- Lower rear body shell of a restaurant robot with a 48 V battery; 2,000 a year.
- Datum: the floor midway between the drive wheels; x sideways, y forward, z up, in mm.
- It meets an upper cover whose edge lies at y -259 behind, and at x 251 beside the wheels and 259 at y 100. The edge is 155 high behind and rises to 222 near y 90.
- A sliding front bumper comes back to y 133.5.
- The frame plate's underside is at z 84.
- Through the bottom pass the tyres (x 175 to 215), rear casters (62 sweep round x 143, y -173), a battery box and a charging block (64 by 38 round x 0, y -180). The front casters (62 sweep round x 156, y 182) reach back to y 120.
- A charging port, 100 wide, reaches down to z 130 behind.
- Each side cover has two 6.4 pegs, at y 108, z 98 and 150.
- Clear the floor by 20. Backing into a wall presses with 315 N.

This is a deep tub with bosses inside, so I injection-mould it, in flame-retardant ABS because of the battery. The wall is 3.5 mm, and the sides have 1.2 degrees of draft, widest at the top. The charging port is a notch open to the top edge, so it needs no slide.

The tub ends at y 133, just clear of the pressed bumper, and its floor is 25 mm up. The floor is cut away for wheels, casters, battery and charging block, which leaves a rim that stiffens the lower edge. The rear casters clear it by 1 mm, the front ones by 2.5 mm.

Six hollow towers rise from the rim to the frame plate and take M4 screws from below, so the skirt comes off downwards. Pushed with 315 N, each takes 53 N over 55 mm: 2.9 N·m, or about 9 MPa at its top. The towers are hollow to avoid sink marks. The four 6.6 mm holes for the side covers lie across the draw and are drilled in a jig.

The part in build123d (millimetres):

```python
"""Rear skirt."""

import functools
import math
from build123d import *

WIDTH = 531
DEPTH = 519
BASE_WALL = 3.5
SKIRT_Z = 25
REAR_EDGE_Z, FRONT_EDGE_Z = 155, 135
SKIRT_EDGE = [(-215, REAR_EDGE_Z), (-160, REAR_EDGE_Z), (-70, 166), (0, 196), (58, 224), (126, 224), (178, 190), (202, FRONT_EDGE_Z), (236, FRONT_EDGE_Z)]
SKIRT_DRAFT = math.tan(math.radians(1.2))
TAIL, NOSE, BROW = DEPTH / 2, 247, 237
BUMPER_LEAD = 18.5  # how far the bumper stands out before the upper cover
BASE_ROWS = [
    (0, -TAIL, 155, 0, -251, 210, 0, -185, 0, -140), (60, -TAIL, 155, 60, -251, 210, 50, -185, 35, -140),
    (125, -257, 155, 123, -249, 210, 100, -184, 68, -139), (186, -245, 155, 182, -238, 210, 143, -180, 92, -134),
    (221, -206, 155, 214, -202, 213, 168, -162, 105, -120), (235, -140, 157, 229, -138, 223, 186, -124, 110, -95),
    (244, -70, 168, 239, -68, 237, 200, -64, 113, -52), (251, 0, 196, 248, -2, 258, 210, -2, 115, 0),
    (256, 45, 213, 252, 46, 288, 213.6, 46, 115, 48), (258, 72, 219, 253, 72, 328, 214.2, 72, 115, 82),
    (259, 94, 221, 252, 80, 375, 214.7, 80, 115, 101), (259, 109, 220, 250, 81.5, 430, 215.4, 81.5, 115, 113),
    (259, 122, 218, 248, 85, 470, 216, 85, 115, 123), (259, 135, 213, 248, 152, 470, 216, 152, 115, 132),
    (259, 149, 206, 250, 159, 430, 215.4, 159, 115, 141), (258, 164, 196, 252, 167.5, 375, 214.7, 167.5, 115, 151),
    (257, 180, 179, 253, 177, 315, 213.8, 177, 114, 161), (254, 199, 152, 251, 190, 262, 210, 188, 112, 169),
    (244, 218, 137, 238, 208, 229, 194, 197, 107, 175), (216, 237, 135, 209, 228, 212, 168, 202, 97, 178),
    (165, NOSE, 135, 162, BROW, 210, 130, 204, 80, 180), (110, NOSE, 135, 110, BROW, 210, 90, 204, 57, 180),
    (55, NOSE, 135, 55, BROW, 210, 46, 204, 30, 180), (0, NOSE, 135, 0, BROW, 210, 0, 204, 0, 180)]
DISC_SCREWS = [(108, 98), (108, 150)]  # y, z
PORT_W, PORT_FROM, PORT_TO, PORT_R = 100, 130, 194, 12
X, Y, Z = Vector(1, 0, 0), Vector(0, 1, 0), Vector(0, 0, 1)
SIDES = (-1, 1)


def both(*points):
    """The points and their mirror images on the left."""
    return [(side * x, *rest) for side in SIDES for x, *rest in points]


PLATE_Z = 84
SKIRT_TOWERS = both((50, -228), (214, -122), (237, 104))
SPLIT_Y, BUMPER_TRAVEL, BUMPER_GUIDES = 133, 8, both((50, 226), (231, 156))
ARM_X = 143.5
REAR_CASTER_Y = -173
CASTER_SWEEP = 62
CASTERS = both((ARM_X, REAR_CASTER_Y), (156, 182))
LIDAR_SLOT_Z = 102
LIDAR_SLOT_Y = 190


def curve(poles, closed=False):
    """A smooth curve inside a polygon."""
    count = len(poles)
    return Edge.make_bspline(poles, range(count + 1) if closed else [0] * 3 + [*range(count - 2)] + [count - 3] * 3, 3, periodic=closed)


def eased(rings, steps):
    """Rings at close steps on smooth curves inside the given ones: a loft through few sections bulges."""
    rings = [[2 * a - b for a, b in zip(*rings[:2])], *rings, [2 * b - a for a, b in zip(*rings[-2:])]]
    out = []
    for k in range((len(rings) - 3) * steps + 1):
        span = min(k // steps, len(rings) - 4)
        t = k / steps - span
        share = ((1 - t) ** 3 / 6, (3 * t ** 3 - 6 * t * t + 4) / 6, (-3 * t ** 3 + 3 * t * t + 3 * t + 1) / 6, t ** 3 / 6)
        out.append([a * share[0] + b * share[1] + c * share[2] + d * share[3] for a, b, c, d in zip(*rings[span:span + 4])])
    return out


def heading(points, k):
    """The mean way of a polygon at its k-th corner; shorter than 1 where it turns."""
    legs = [(b - a).normalized() for a, b in zip(points[max(k - 1, 0):k + 1], points[max(k, 1):k + 2])]
    return (legs[0] + legs[-1]) / 2


@functools.cache
def skirt_body(wall=0):
    """The grey tub of the base; with wall, the room inside it."""
    half = [Vector(x - SKIRT_DRAFT * (z - REAR_EDGE_Z) * (abs(y) < 200), y + BUMPER_LEAD * (y > LIDAR_SLOT_Y)) for x, y, z, *_ in BASE_ROWS]
    plan = half + [Vector(-p.X, p.Y) for p in half[-2:0:-1]]
    plan = plan[32:] + plan[:32]  # the loft closes in the gap between the skirt's halves
    inward = [Z.cross(heading([plan[(j + n) % len(plan)] for n in (-1, 0, 1)], 1)).normalized() for j in range(len(plan))]
    levels = [(SKIRT_Z + wall, 10 + wall / 2), (SKIRT_Z + 3 + wall, 2 + wall), (SKIRT_Z + 16, wall), (60, wall), (110, wall), (170, wall), (235 + wall, wall)]
    rings = [[p + n * (inset + SKIRT_DRAFT * (REAR_EDGE_Z - z)) + Z * z for p, n in zip(plan, inward)] for z, inset in levels]
    return Solid.make_loft([Wire([curve(ring, True)]) for ring in eased(rings, 3)])


@functools.cache
def above_skirt(lift=0):
    """All that lies over the line where the skirt meets the upper cover."""
    with BuildPart() as room:
        with BuildSketch(Plane.YZ):
            with BuildLine():
                add(curve([(y, z + lift) for y, z in SKIRT_EDGE]))
                Polyline(*((y, z + lift) for y, z in (SKIRT_EDGE[-1], (400, FRONT_EDGE_Z), (400, 600), (-400, 600), (-400, REAR_EDGE_Z), SKIRT_EDGE[0])))
            make_face()
        extrude(amount=400, both=True)
    return room.part


def peg(at, way, length, d, tip=None, mode=Mode.ADD):
    """A round boss from a point along a way; tip is its far diameter, for draft."""
    plane = Plane(at, z_dir=way)
    add(Solid.make_cylinder(d / 2, length, plane) if tip is None else Solid.make_cone(d / 2, tip / 2, length, plane), mode=mode)


def bore(at, way, length, d, tip=None):
    peg(at, way, length, d, tip, Mode.SUBTRACT)


def block(xs, ys, zs, mode=Mode.ADD):
    add(Solid.make_box(xs[1] - xs[0], ys[1] - ys[0], zs[1] - zs[0], Plane((xs[0], ys[0], zs[0]))), mode=mode)


def port_outline(inset=0):
    """The rear opening, in x and z; it is widest at the skirt's edge, for draft."""
    half, low, high = PORT_W / 2 - inset, PORT_FROM + inset, PORT_TO - inset
    with BuildSketch() as outline:
        Polygon((half - 1, low), (half, REAR_EDGE_Z), (half - 1.5, high), (1.5 - half, high), (-half, REAR_EDGE_Z), (1 - half, low), align=None)
        fillet([v for v in outline.vertices() if abs(v.Y - REAR_EDGE_Z) > 1], PORT_R - inset)
    return outline.sketch


def lidar_slot(y, z):
    """All that lies before y and above z, with draft"""
    return Solid.extrude(Plane.YZ.offset(-400) * outline((y, z, 6), (399, z), (399, 200), (y - 5, 200)), X * 800)


@functools.cache
def skirt_room(front):
    """What the front or the rear half of the skirt may fill."""
    with BuildPart() as room:
        block((-390, 390), (SPLIT_Y + BUMPER_TRAVEL + 0.5, 390) if front else (-390, SPLIT_Y), (-100, 300))
        add(above_skirt(), mode=Mode.SUBTRACT)
        if front:
            add(lidar_slot(LIDAR_SLOT_Y, LIDAR_SLOT_Z), mode=Mode.SUBTRACT)
        else:
            extrude(Plane.XZ.offset(230) * port_outline(), 35, dir=-Y, mode=Mode.SUBTRACT)
    return room.part


def floor_opening():
    """Where wheels, casters, battery and charging block pass through the skirt's floor"""
    with BuildSketch(Plane.XY.offset(SKIRT_Z - 1)) as opening:
        RectangleRounded(396, 412, 40)
        Rectangle(444, 180)
        with Locations(*CASTERS[::2]):
            Circle(CASTER_SWEEP + 1)
        with Locations(*((x, y + BUMPER_TRAVEL / 2) for x, y in CASTERS[1::2])):
            Circle(CASTER_SWEEP + BUMPER_TRAVEL / 2)
        fillet(opening.vertices(), 5)
    return opening.sketch


def tower(x, y, top, d, wall):
    """A screw tower on the skirt's floor; wall thins it to its hollow."""
    height = top - wall * 1.3 - SKIRT_Z + (2 if wall else -1)
    return Solid.make_cone(d / 2 - wall, d / 2 - wall + 0.02 * height, height, Plane((x, y, top - wall * 1.3), z_dir=-Z))


def towers(front, wall=0):
    if front:
        return [tower(x, y + BUMPER_TRAVEL / 2, PLATE_Z - 0.36, 17.5 + BUMPER_TRAVEL, wall) for x, y in BUMPER_GUIDES]
    return [tower(x, y, PLATE_Z, 16, wall) for x, y in SKIRT_TOWERS]


def skirt_half(front):
    with BuildPart() as half:
        add(skirt_body())
        add(skirt_room(front), mode=Mode.INTERSECT)
        add(skirt_body(BASE_WALL), mode=Mode.SUBTRACT)
        extrude(floor_opening(), BASE_WALL + 2, mode=Mode.SUBTRACT)
        add(towers(front))
        add(towers(front, 2.8), mode=Mode.SUBTRACT)
    return half.part


def outline(*corners):
    """A face through corners x, y; a third number rounds that corner."""
    face = Face(Wire.make_polygon([c[:2] for c in corners]))
    for x, y, *radius in corners:
        if radius:
            face = face.fillet_2d(radius[0], [face.vertices().sort_by_distance((x, y))[0]])
    return face


drilled = True

with BuildPart() as skirt:
    add(skirt_half(False))
    for x, y in SKIRT_TOWERS:
        bore((x, y, PLATE_Z), -Z, 5, 4.8)
    for side in SIDES if drilled else ():
        for y, z in DISC_SCREWS:
            bore((side * WIDTH / 2, y, z), X * -side, 15, 6.6)

result = skirt.part
```
